This housing bolts to the front of an air cylinder, guides its 16 mm rod and encloses a rod lock. Positions run forward from the joint face.
- A collar flange, 38.4 mm across and 4.52 mm thick, stands out of the joint. The housing must clamp it and take its forward blows of 2.2 kN. A thrust washer, 35 mm across and 1 mm thick, lies on the flange's front and must be cleared.
- A tilting ring, 34.2 mm across with a seal for a 35 mm bore, lies between 7.8 and 26.9 mm. It needs a flat stop at 27.2 mm and a pin to keep it upright.
- A spring, 21.2 mm inside, pushes the ring rearward from that stop.
- Release air, up to 1 MPa, comes through an M5 fitting on top and enters behind the ring's seal, at about 6 mm.
- A setter's M3 bolt reaches the ring from above at 18 mm, through an opening with a screwed cover. The 6 mm head of an M3 x 10 screw, lying against the opening's rear wall, keeps the lock free without air.
- Four M5 fasteners on a 34 mm square have heads 8 mm across and 16 mm long, sunk in the front.
- Bought: bush 16 x 18 x 10 mm, scraper 16 x 20 mm.
- 3,000 a year.

An extruded 6063-T6 section, 45 mm square with a 26.6 mm wide rib on top, needs little milling outside. The rib gives depth for the M5 port and puts the window and cover screw on one flat face.

Chamber, flange seat and bush seat are cut in one set-up, so the rod's guide lines up with the chamber. Hard anodising gives the ring's seal a durable track.

The flange seat is 4.5 mm deep, 0.02 mm less than the flange, so the fasteners clamp it. It bears on a ledge of 127 mm², where the blow makes 17 MPa. The fasteners press harder: set to 3 N m they pull about 3 kN each, and their 12 kN makes up to 94 MPa. Together that is about 111 MPa, and 6063-T6 yields at 160 MPa or more. The thinnest side wall there is 2.75 mm.

Just ahead of the ledge the bore is 35.8 mm, so the seal passes the release passage untouched, and then it narrows to 35 mm. The floor is 4.8 mm thick, for 32 mm overall.

A boss 20.6 mm across rises 9.2 mm from the floor. It centres the spring and holds the bush within the same length. The window is 6.6 mm across.

The model, in FreeCAD:

```python
"""Lock body. Extruded housing of the lock, bored from the rear; the bush in its boss guides the rod."""

import math
import FreeCAD as App
import Part
from FreeCAD import Vector

EDGE = 0.2  # broken edge
RAMP_ANGLE = 30  # lead-in for sliding seals
RAMP = math.tan(math.radians(RAMP_ANGLE))
SIDE = 45
HALF = SIDE / 2
TOP = 27  # axis to the port face
CORNER_CIRCLE = 60
MOUNT_PITCH = 34
TIE_HOLE = 5.3
NUT_SEAT = 8.2
PROFILE_R = 0.3
FLANGE_D, FLANGE_SEAT_DEPTH, FLANGE_LEAD = 38.5, 4.5, 0.4
ROD_CLEAR = 16.5
LOCK_L = 32
LOCK_RIB = 26.6
LOCK_RIB_R = 0.7
LOCK_RELIEF_DEPTH, LOCK_RELIEF_FLOOR = 0.5, 28  # on both sides and underneath
FACE_GROOVE_D, NOSE_D, FACE_GROOVE_DEPTH = 32, 24, 1
NOSE_MOUTH = 18
CHAMBER_D, CHAMBER_DEPTH = 35, 27.2
THROAT_D, THROAT_Z = 35.8, 7.2  # wider than the ring's free seal, which passes the release passage untouched
CHAMBER_Z = THROAT_Z + (THROAT_D - CHAMBER_D) / 2 / RAMP
WELL_D, WELL_Z = 34.6, 16.5  # beyond the seal's track the chamber stays as milled
BOSS_D, BOSS_Z = 20.6, 18  # carries the bush and centres the spring
BUSH_D, BUSH_L = 18, 10  # the seat is 18 H7, and is plugged for anodising
SCRAPER_GROOVE = (20, 28.8, 2.2)
RELEASE_X, RELEASE_Z = -7.1, 4.6
RELEASE_D = 5
RELEASE_CORE = 4.2
RELEASE_THREAD_DEPTH, RELEASE_DEPTH = 5, 6.5
RELEASE_PASSAGE, RELEASE_PASSAGE_Z = 1.5, 5.9  # opens into the throat, ahead of the ledge
WINDOW_D, WINDOW_MOUTH, WINDOW_Z = 6.6, 7.8, 18
WINDOW_X = -0.7  # away from the cover's screw, so that the bolt passes the cover when this is swung aside
COVER_THREAD_DEPTH, COVER_HOLE_DEPTH = 5, 6
PIN_D = 2.5
PIN_R, PIN_HOLE_DEPTH = 14.8, 2.8
SLEEVE_L = 16
SLEEVE_SUNK_FRONT = 0.3
COVER_PITCH = 6.5
SCREW_D = 2.5
SCREW_CORE = 2.05

AXIS = Vector(0, 0, 1)
INWARD = Vector(0, -1, 0)  # into the port face


def step(d, z0, z1, rear=0.0, front=0.0):
    """One diameter of a contour from z0 to z1, chamfered at either end; a bore's chamfers are negative."""
    start = [(d - 2 * rear, z0), (d, z0 + abs(rear))] if rear else [(d, z0)]
    end = [(d, z1 - abs(front)), (d - 2 * front, z1)] if front else [(d, z1)]
    return start + end


def turned(points):
    """The closed half section through (diameter, z) points, revolved about the axis."""
    corners = [Vector(d / 2, 0, z) for d, z in points]
    return Part.Face(Part.makePolygon(corners + corners[:1])).revolve(Vector(0, 0, 0), AXIS, 360)


def contour(points):
    """The solid between a turned contour and the axis."""
    return turned([(0, points[0][1]), *points, (0, points[-1][1])])


def groove(root, z, width, open_to):
    """The ring of a groove, from its root to the diameter that it opens to."""
    return turned([(root, z), (open_to, z), (open_to, z + width), (root, z + width)])


def port_point(x, z):
    """On the port face."""
    return Vector(x, TOP, z)


def countersunk(d, mouth, depth, point, direction):
    """A drilled hole with a 90 degree countersink."""
    hole = Part.makeCylinder(d / 2, depth, point, direction)
    return hole.fuse(Part.makeCone(mouth / 2, 0, mouth / 2, point, direction))


def mount_points(z):
    """The two by two grid of the tie holes."""
    p = MOUNT_PITCH / 2
    return [Vector(x, y, z) for x in (-p, p) for y in (-p, p)]


def body_square(relief_depth, relief_floor, hole):
    """The square with cut corners and tie holes, relieved on both sides and underneath."""
    square = Part.makeBox(SIDE, SIDE, LOCK_L, Vector(-HALF, -HALF, 0))
    square = square.common(Part.makeCylinder(CORNER_CIRCLE / 2, LOCK_L))
    floor, mouth = relief_floor / 2, relief_floor / 2 + relief_depth
    corners = [Vector(HALF, -mouth, 0), Vector(HALF, mouth, 0),
               Vector(HALF - relief_depth, floor, 0), Vector(HALF - relief_depth, -floor, 0)]
    relief = Part.Face(Part.makePolygon(corners + corners[:1])).extrude(Vector(0, 0, LOCK_L))
    for angle in (180, 270, 0):
        square = square.cut(relief.rotated(Vector(0, 0, 0), AXIS, angle))
    return square.cut([Part.makeCylinder(hole / 2, LOCK_L, p) for p in mount_points(0)])


def lock_extrusion():
    rib = Part.makeBox(LOCK_RIB, TOP - HALF, LOCK_L, Vector(-LOCK_RIB / 2, HALF, 0))
    solid = body_square(LOCK_RELIEF_DEPTH, LOCK_RELIEF_FLOOR, TIE_HOLE).fuse(rib).removeSplitter()

    def rib_edges(shape, y):
        """The lengthwise edges of the rib at height y."""
        return [e for e in shape.Edges
                if abs(e.CenterOfMass.z - LOCK_L / 2) < 0.01
                and abs(e.CenterOfMass.y - y) < 0.01
                and abs(abs(e.CenterOfMass.x) - LOCK_RIB / 2) < 0.01]

    solid = solid.makeFillet(LOCK_RIB_R, rib_edges(solid, HALF))
    return solid.makeFillet(PROFILE_R, rib_edges(solid, TOP))


bush_end = BOSS_Z + BUSH_L
into_chamber = TOP - (CHAMBER_D + BOSS_D) / 4

body = lock_extrusion()
ends = [f for f in body.Faces if f.BoundBox.ZLength < 0.01]
body = body.makeChamfer(EDGE, [edge for end in ends for edge in end.OuterWire.Edges])
body = body.cut(contour(step(FLANGE_D, 0, FLANGE_SEAT_DEPTH, rear=-FLANGE_LEAD)
                        + step(THROAT_D, FLANGE_SEAT_DEPTH, THROAT_Z)
                        + step(CHAMBER_D, CHAMBER_Z, WELL_Z) + step(WELL_D, WELL_Z, CHAMBER_DEPTH)))
body = body.fuse(contour(step(BOSS_D, BOSS_Z, CHAMBER_DEPTH, rear=EDGE))).removeSplitter()
body = body.cut(contour(step(BUSH_D, BOSS_Z, bush_end, rear=-EDGE) + step(ROD_CLEAR, bush_end, SCRAPER_GROOVE[1])
                        + step(NOSE_MOUTH, SCRAPER_GROOVE[1], LOCK_L, front=-EDGE)))
body = body.cut(groove(*SCRAPER_GROOVE, ROD_CLEAR))
body = body.cut(turned(step(NOSE_D, LOCK_L - FACE_GROOVE_DEPTH, LOCK_L, front=EDGE)
                       + step(FACE_GROOVE_D, LOCK_L - FACE_GROOVE_DEPTH, LOCK_L)[::-1]))
for point in mount_points(LOCK_L):
    body = body.cut(countersunk(NUT_SEAT, NUT_SEAT + 2 * EDGE, SLEEVE_SUNK_FRONT + SLEEVE_L, point, -AXIS))
body = body.cut(Part.makeCylinder(PIN_D / 2, PIN_HOLE_DEPTH, Vector(0, -PIN_R, CHAMBER_DEPTH)))

release = port_point(RELEASE_X, RELEASE_Z)
body = body.cut(countersunk(RELEASE_D, RELEASE_D + 2 * EDGE, RELEASE_THREAD_DEPTH, release, INWARD))
body = body.cut(Part.makeCylinder(RELEASE_CORE / 2, RELEASE_DEPTH, release, INWARD))
body = body.cut(Part.makeCylinder(RELEASE_PASSAGE / 2, into_chamber, port_point(RELEASE_X, RELEASE_PASSAGE_Z), INWARD))
body = body.cut(countersunk(WINDOW_D, WINDOW_MOUTH, into_chamber, port_point(WINDOW_X, WINDOW_Z), INWARD))
screw = port_point(COVER_PITCH, WINDOW_Z)
body = body.cut(countersunk(SCREW_D, SCREW_D + 2 * EDGE, COVER_THREAD_DEPTH, screw, INWARD))
body = body.cut(Part.makeCylinder(SCREW_CORE / 2, COVER_HOLE_DEPTH, screw, INWARD))

result = body.removeSplitter()
Part.show(result)
```
